A driverless scrubber carries its clean water low, round its battery. x runs from the machine's middle, y back from the drive axle, z up from the floor, in mm.

- Hold 70 litres; 300 tanks a year.
- Battery: x ±240, y −235 to 85, standing at z 320. It lifts straight out with the tank in place; leave 20 beside it.
- Drive wheels: diameter 254, x 275 to 345; keep 12 clear.
- The tank stands on the chassis at z 320 (x ±300, y −230) and z 248 (x ±130, y 200), on M8 screws from below. Below z 320, the chassis and its sills fill the room forward of y −145.
- Another tank limits it to z 1,033, and to behind a line from y −292, z 712 to y −257, z 1,033.
- Outer limits: x ±380, y 300.
- A 50 mm drain tube crosses the stern at x 110, z 640.
- The stern also takes the console's stand on four M8 screws (x ±68, z 880 and 995), three hose clips on M6 screws (x 110 and −175, z 880; x 205, z 600), a 50 mm filler (x −120, z 950) and a 20 mm sight hose (x −175, z 285).
- Each flank takes two rubber buffers on M6 screws (y 110, z 284; y 195, z 325).
- The outlet (x 205, y 205) and the level sensor (x −205, y 205) enter from below by 32 mm holes.
- Our moulder can't mould inserts or inner supports into hollow parts.

The battery must come out upward, so the tank is a horseshoe: two flanks and a stern round a well 532 mm wide. The flanks hold about 16 litres each and the stern about 40.

I mould it rotationally in HDPE with 6 mm walls. At 300 a year the simple mould suits, and it makes the hollow shape in one piece. The well's walls have no draft, which leaves the battery the same 26 mm on each side all the way up, except at the heads of the flanks' ties, where it has 21. But HDPE shrinks by about 3% as it cools, which is 16 mm across the well, so it would grip a solid core. I therefore have the core made in three parts, the middle one a wedge that comes out first and lets the other two move inward. It takes longer to strip, and leaves two seams down the stern's inner wall, which run between the ties. Outer edges have a 14 mm radius.

The tall flat skins would bulge under the water. As the moulder can't join them inside, ten 25 mm holes in the well's wall take ties that are welded in afterwards. Each is countersunk at 45°, which gives the spin weld pressure and depth. The fittings for the mounting screws sit in 18 mm holes of the same kind.

The underside arches over the wheels at z 285, 31 mm above the tyre, and the flanks flare 15 mm there. Two 10 mm holes in the flanks vent the mould and are plugged later.

The model, in CadQuery:

```python
"""Solution tank. Here y starts 1010 ahead of the drive axle; x and z are the brief's."""

import math
import cadquery as cq

SIDES = (-1, 1)
HEIGHT = 1304
TANK_HALF = 345
LEAN = 2.5
SHELL_FOOT = 272
SHELL_REAR = 620
TANK_WALL = 6
FLARE, FLARE_Y, FLARE_Z, TUCK, TUCK_Z = 15, (854, 896), (330, 490), 7, (900, 1070)
STERN_Y, STERN_LEAN, STERN_ROUND = 1284, 3, 110
FLOOR = 320
TANK_FOOT = 248
TANK_EDGE = 14
SOLUTION_SIDE = [(678, FLOOR, 18), (868, FLOOR, 10), (868, 215, 16), (902, 215, 16), (935, 285, 70), (1075, 285, 70), (1110, TANK_FOOT, 30),
                 (1400, TANK_FOOT, 16), (1400, 1030, 16), (756, 1030, 167)]
WELL_HALF, WELL_Y, WELL_ROUND = 266, 1164, 25  # the battery well; it has no draft, so the mould's core is in three parts with a wedge in the middle
KEEL_SIDE = [(318, 668), (510, 638), (687, 638), (694, 760), (313, 760)]
FLANK_TIES, STERN_TIES = {"Low": (500, (850, 1040)), "High": (710, (970,))}, {"Low": (440, (-95, 95)), "High": (700, (-95, 20))}
TIE_D, WELD_TAPER = 25, 4
BUFFERS, VENT = [(1120, 284), (1205, 325)], (850, 953)  # y, z on the solution tank's flanks
LEG_FEET = [(s * 300, 780) for s in SIDES]
SHELF_FEET = [(s * 130, 1210) for s in SIDES]
WHEEL_D = 254
AXLE_Y = 1010
AXLE_Z = WHEEL_D / 2
OUTLET = (205, 1215)
SENDERS = [(-205, 1215), (215, 440)]
BOSS_HOLE = 32
DRAIN = (110, 673)
SLEEVE_D = 50
FILLER = (-120, 950)
SIGHT = (-175, 285)
CLIP_Z = 880
INSERT_HOLE = 18
TAIL_CLIP = (205, 600)
STAND_SCREWS = [(s * 68, z) for s in SIDES for z in (880, 995)]
FLIP = cq.Location((0, 0, 0), (1, 0, 0), 180)


def sin(degrees):
    return math.sin(math.radians(degrees))


def cos(degrees):
    return math.cos(math.radians(degrees))


def tan(degrees):
    return math.tan(math.radians(degrees))


def at(point, z):
    """A place whose z points that way."""
    return cq.Location(cq.Plane(point, normal=z))


def drilled(*sets, depth=8):
    """Holes through a wall, square to it: (diameter, places), ..."""
    return [cq.Solid.makeCylinder(d / 2, 2 * depth, cq.Vector(0, 0, -depth)).moved(place) for d, places in sets for place in places]


def weld_seats(*sets):
    """Countersunk holes through a tank's wall: (diameter, places), ..."""
    seats = []
    for d, places in sets:
        r = d / 2
        profile = [(0, -12), (r, -12), (r, -WELD_TAPER), (r + 2 * WELD_TAPER, WELD_TAPER), (0, WELD_TAPER)]
        seat = cq.Workplane("XZ").polyline(profile).close().revolve(360, (0, 0, 0), (0, 1, 0)).val()
        seats += [seat.moved(place) for place in places]
    return seats


def ease(v, a, b):
    t = min(max((v - a) / (b - a), 0), 1)
    return t * t * (3 - 2 * t)


def corner(u, v, radius):
    return math.hypot(max(u + radius, 0), max(v + radius, 0)) + min(max(u, v) + radius, 0) - radius


def flank_at(z, half=TANK_HALF):
    return half - (z - SHELL_FOOT) * tan(LEAN)


def stern_y(z):
    return STERN_Y - (z - SHELL_FOOT) * tan(STERN_LEAN)


def flare_at(z):
    return FLARE * (1 - ease(z, *FLARE_Z))


def tuck_at(z):
    return TUCK * (max(z - TUCK_Z[0], 0) / (TUCK_Z[1] - TUCK_Z[0])) ** 2


def solution_form(x, y, z):
    return corner(abs(x) - flank_at(z) + tuck_at(z) - flare_at(z) * ease(y, *FLARE_Y), y - stern_y(z), STERN_ROUND)


def side_block(corners, inset=0):
    """A side view (y, z, radius), extruded across the robot."""
    face = cq.Face.makeFromWires(cq.Wire.makePolygon([cq.Vector(-450, y, z) for y, z, _ in corners], close=True))
    for y, z, radius in corners:
        point = cq.Vector(-450, y, z)
        face = face.fillet2D(radius, [min(face.Vertices(), key=lambda v: (v.Center() - point).Length)])
    wire = face.outerWire()
    if inset:
        wire = wire.offset2D(-inset)[0]
    return cq.Solid.extrudeLinear(wire, [], cq.Vector(900, 0, 0))


def skin_edge(run):
    """A line, a quarter arc or an S-curve, from its 2, 3 or 4 control points."""
    points = [cq.Vector(*p) for p in run]
    if len(points) == 2:
        return cq.Edge.makeLine(*points)
    if len(points) == 3:
        return cq.Edge.makeTangentArc(points[0], points[1] - points[0], points[2])
    return cq.Edge.makeBezier(points)


def flattened(face):
    """The face as a true plane, if it is flat."""
    points = [e.positionAt(t) for e in face.Edges() for t in (0, 0.25, 0.5, 0.75, 1)]
    normal = face.normalAt()
    flat = all(abs((p - points[0]).dot(normal)) < 1e-5 for p in points)
    return cq.Face.makeFromWires(face.outerWire()) if flat else face


def solution_skin(wall):
    """Flat flanks and stern, with smooth patches for the flare, the tuck and the round corners."""
    def section(z):
        swell = flare_at(z) - tuck_at(z)
        y, r, out = stern_y(z) - wall, STERN_ROUND - wall, flank_at(z) + swell - wall
        x, (a, b) = out - max(swell, 0), (v + wall / 4 for v in FLARE_Y)
        half = [[(x, SHELL_REAR), (x, a)], [(x, a), (x, (2 * a + b) / 3), (out, (a + 2 * b) / 3), (out, b)], [(out, b), (out, y - r)], [(out, y - r), (out, y), (out - r, y)]]
        other = [[(-u, v) for u, v in reversed(run)] for run in reversed(half)]
        runs = [*half, [(out - r, y), (r - out, y)], *other, [(-x, SHELL_REAR), (x, SHELL_REAR)]]
        return cq.Wire.assembleEdges([skin_edge([(u, v, z) for u, v in run]) for run in runs])

    def levels(start, end, steps=8):
        return [start + (end - start) * i / steps for i in range(steps + 1)]

    (low, high), (waist, top) = FLARE_Z, TUCK_Z
    bands = [(AXLE_Z, low), levels(low, high), (high, waist), levels(waist, top)]
    lofts = [cq.Solid.makeLoft([section(z) for z in band]) for band in bands]
    sides = [flattened(face) for loft in lofts for face in loft.Faces() if face.BoundingBox().zlen > 1]
    return cq.Shell.makeShell(sides).clean()


def on_flank(side, y, z):
    """Where a line from inside leaves the form, square to it."""
    near, far = 0, 900
    for _ in range(26):
        mid = (near + far) / 2
        near, far = (mid, far) if solution_form(side * mid, y, z) < 0 else (near, mid)
    x, form = side * mid, solution_form
    normal = (form(x + 1, y, z) - form(x - 1, y, z), form(x, y + 1, z) - form(x, y - 1, z), form(x, y, z + 1) - form(x, y, z - 1))
    return at((x, y, z), normal)


def on_stern(x, z):
    return at((x, stern_y(z), z), (0, cos(STERN_LEAN), sin(STERN_LEAN)))


def under(point, z):
    return at((*point, z), (0, 0, -1))


BUFFER_PLACES = [on_flank(s, y, z) for s in SIDES for y, z in BUFFERS]
VENT_PLACES = [on_flank(s, *VENT) for s in SIDES]
CLIP_PLACES = [on_stern(DRAIN[0], CLIP_Z), on_stern(*TAIL_CLIP), on_stern(SIGHT[0], CLIP_Z)]
SOLUTION_M8 = [*(under(p, FLOOR) for p in LEG_FEET), *(under(p, TANK_FOOT) for p in SHELF_FEET), *(on_stern(*p) for p in STAND_SCREWS)]
SOLUTION_M6 = BUFFER_PLACES + CLIP_PLACES


def solution_body(wall):
    def in_well(p):
        return abs(corner(abs(p.x) - WELL_HALF, p.y - WELL_Y, WELL_ROUND) - wall) < 0.01

    block, skin = side_block(SOLUTION_SIDE, wall), solution_skin(wall)
    inside = next(s for s in block.split(skin).Solids() if s.isInside(cq.Vector(0, 1000, 600)))
    well = (
        cq.Workplane("XY")
        .box(2 * (WELL_HALF + wall), 2 * (WELL_Y + wall), HEIGHT, centered=(True, True, False))
        .edges("|Z")
        .fillet(WELL_ROUND + wall)
    )
    body = cq.Workplane(obj=inside).cut(well)

    block_shell = block.Shells()[0]
    edges = []
    for e in body.edges().vals():
        p = e.positionAt(0.5)
        point = cq.Vertex.makeVertex(p.x, p.y, p.z)
        rim = in_well(p) and (e.Length() < 600 or p.y < AXLE_Y)
        if rim or max(skin.distance(point), block_shell.distance(point)) < 0.01:
            edges.append(e)
    return body.newObject(edges).fillet(TANK_EDGE - wall)


SUMP_FOOT, SUMP_TOP = KEEL_SIDE[2:4]
SUMP_LEAN = (SUMP_TOP[0] - SUMP_FOOT[0]) / (SUMP_TOP[1] - SUMP_FOOT[1])
DRAIN_START = SUMP_FOOT[0] + SUMP_LEAN * (DRAIN[1] - SUMP_FOOT[1])


def drain_z(y):
    return DRAIN[1] - SUMP_LEAN * (y - DRAIN_START)


def on_drain(y):
    """The drain tube leaves the other tank square to its sloping wall, and so falls toward the stern."""
    return at((DRAIN[0], y, drain_z(y)), (0, 1, -SUMP_LEAN))


def tie_mouth(place, span):
    """The far end of a tie, facing into the well."""
    return place * cq.Location((0, 0, -span)) * FLIP


DRAIN_MOUTH = on_drain(stern_y(drain_z(STERN_Y)))
TIE_PLACES = [tie_mouth(on_flank(s, y, z), (flank_at(z) - WELL_HALF) / cos(LEAN)) for z, row in FLANK_TIES.values() for s in SIDES for y in row]
TIE_PLACES += [tie_mouth(on_stern(x, z), (stern_y(z) - WELL_Y) / cos(STERN_LEAN)) for z, row in STERN_TIES.values() for x in row]
SOLUTION_HOLES = [(10, VENT_PLACES), (BOSS_HOLE, [under(p, TANK_FOOT) for p in (OUTLET, SENDERS[0])]),
                  (SLEEVE_D, [on_stern(*FILLER), DRAIN_MOUTH, on_drain(WELL_Y) * FLIP]), (20, [on_stern(*SIGHT)])]
SOLUTION_SEATS = [(INSERT_HOLE, SOLUTION_M8 + SOLUTION_M6), (TIE_D, TIE_PLACES)]

tank = solution_body(0).cut(solution_body(TANK_WALL))
holes = drilled(*SOLUTION_HOLES, depth=12) + weld_seats(*SOLUTION_SEATS)

result = cq.Workplane(obj=tank.val().cut(*holes).clean())
```
